On the drive side of a robot's floor track, one support has to carry both the running rail and the gear rack. It sits on a box beam. Heights count from the beam's top, y outward from its inner side face.

Rail: 60 × 20 mm, underside at 55 mm, inner edge at y = 6, M12 screws at y = 23, six in each half, 25 mm from its ends and 173 mm apart. Its lower rollers, 47 mm in diameter, run from y = 42 outward.

Rack: 29 × 29 mm, underside at 33 mm, back at y = -25, eight M8 screws at y = -35, 228.75 mm apart. The pinion's teeth reach y = -48, with their lower face 0.5 mm above the rack's underside. A guard strip lies on the rack at 62 mm and reaches back to y = -9.

The pinion pushes with 5,000 N along the rack, 1,900 N against its back, and 1,800 N up or down. Length 1,830 mm, two per welded frame; 800 a year.

Rail and rack must stay parallel, or the tooth play changes along the track. One S235 bar therefore carries both, and all its seats are milled in one setting after it has been welded to the frame.

The rail lies on a 30 mm ledge that ends at y = 36, clear of the rollers, against a 5 mm shoulder. The rack's back bears on a wall 27 mm high, which takes the 1,900 N directly. That wall's top is at 60 mm, 2 mm below the guard strip.

The rack's ledge ends at y = -47, just short of the pinion's teeth. It overhangs the beam by 47 mm and is 33 mm thick. If only 100 mm of its length carried the 1,800 N at the teeth, bending would be about 5 MPa.

Even four of the M8 screws, at 16 kN each, hold a rack by friction with 4×16×0.15 = 9.6 kN, against 5 kN. Their threads are 16 mm deep, and the rail's M12 threads 22 mm.

The part in build123d (millimetres):

```python
"""Rack seat. z counts from the floor and y from the track's middle line: the beam's top is at z = 235, its inner side face at y = -265, and outward is -y."""

import math
from build123d import *

MODULE = 1830
BEAM_H = 160
BEAM_Z = 155
BEAM_TOP = BEAM_Z + BEAM_H / 2
SEAT_OUT = 301
SEAT_TOP = 295
RAIL_IN = 271
RAIL_Z = 290
RAIL_SCREW_Y, RAIL_SCREW_END, RAIL_SCREW_PITCH = 288, 25, 173
RACK_BACK = -240
RACK_Z = 268
RACK_SCREW_Y = -230
RACK_SCREW_XS = [(k - 3.5) * MODULE / 8 for k in range(8)]
PITCH = {3: 0.5, 4: 0.7, 5: 0.8, 6: 1, 8: 1.25, 10: 1.5, 12: 1.75, 16: 2, 20: 2.5}
TAP_DRILL = {3: 2.5, 4: 3.3, 5: 4.2, 6: 5, 8: 6.8, 10: 8.5, 12: 10.2, 16: 14, 20: 17.5}
CUT = Mode.SUBTRACT


def outline(*points):
    """A polygon; a third number rounds that corner."""
    with BuildSketch() as sketch:
        flat = [p[:2] for p in points]
        turning = sum(a[0] * b[1] - a[1] * b[0] for a, b in zip(flat, flat[1:] + flat[:1]))
        Polygon(*(flat if turning > 0 else flat[::-1]), align=None)
        for x, y, radius in (p for p in points if len(p) > 2 and p[2]):
            fillet(sketch.vertices().sort_by_distance((x, y, 0))[0], radius)
    return sketch.sketch


def across(axis, at):
    return {"x": Plane.YZ.offset(at), "y": Plane.XZ.offset(-at), "z": Plane.XY.offset(at)}[axis]


def way(axis, length=1):
    return Vector(*(length * (axis == name) for name in "xyz"))


def prism(axis, sketch, start, end, mode=Mode.ADD):
    extrude(across(axis, start) * sketch, abs(end - start), dir=way(axis, end - start).normalized(), mode=mode)


def stepped(axis, first, second, start, step, end, spots):
    """Holes of two diameters."""
    hole = solid_of_revolution(axis, [(0, start), (first / 2, start), (first / 2, step), (second / 2, step), (second / 2, end), (0, end)])
    add([Pos(across(axis, 0).from_local_coords(spot)) * hole for spot in spots], mode=CUT)


def tapped(axis, m, start, end, spots=((0, 0),)):
    """Blind threads, with the tap drill three pitches deeper."""
    stepped(axis, m, TAP_DRILL[m], start, end, end + math.copysign(3 * PITCH[m], end - start), spots)


def solid_of_revolution(axis, profile):
    radial = way("y" if axis == "x" else "x")
    plane = Plane((0, 0, 0), x_dir=radial, z_dir=radial.cross(way(axis)))
    return Solid.revolve((plane * outline(*profile)).face(), 360, Axis((0, 0, 0), way(axis)))


def rail_screws(length=MODULE):
    """Six in each half module, so that every rail is held down close to both its ends."""
    return [((half * MODULE - length) / 2 + RAIL_SCREW_END + k * RAIL_SCREW_PITCH, RAIL_SCREW_Y) for half in range(round(2 * length / MODULE)) for k in range(6)]


RACK_SCREWS = [(x, RACK_SCREW_Y) for x in RACK_SCREW_XS]
RAIL_LEDGE = [(SEAT_OUT, BEAM_TOP), (SEAT_OUT, RAIL_Z), (RAIL_IN, RAIL_Z), (RAIL_IN, SEAT_TOP)]
RACK_LEDGE_Y = RACK_BACK + 22

with BuildPart() as part:
    prism("x", outline(*[(-y, z) for y, z in RAIL_LEDGE], (RACK_BACK, SEAT_TOP), (RACK_BACK, RACK_Z), (RACK_LEDGE_Y, RACK_Z), (RACK_LEDGE_Y, BEAM_TOP)), -MODULE / 2, MODULE / 2)
    tapped("z", 12, RAIL_Z, RAIL_Z - 22, [(x, -y) for x, y in rail_screws()])
    tapped("z", 8, RACK_Z, RACK_Z - 16, RACK_SCREWS)

result = part.part
```
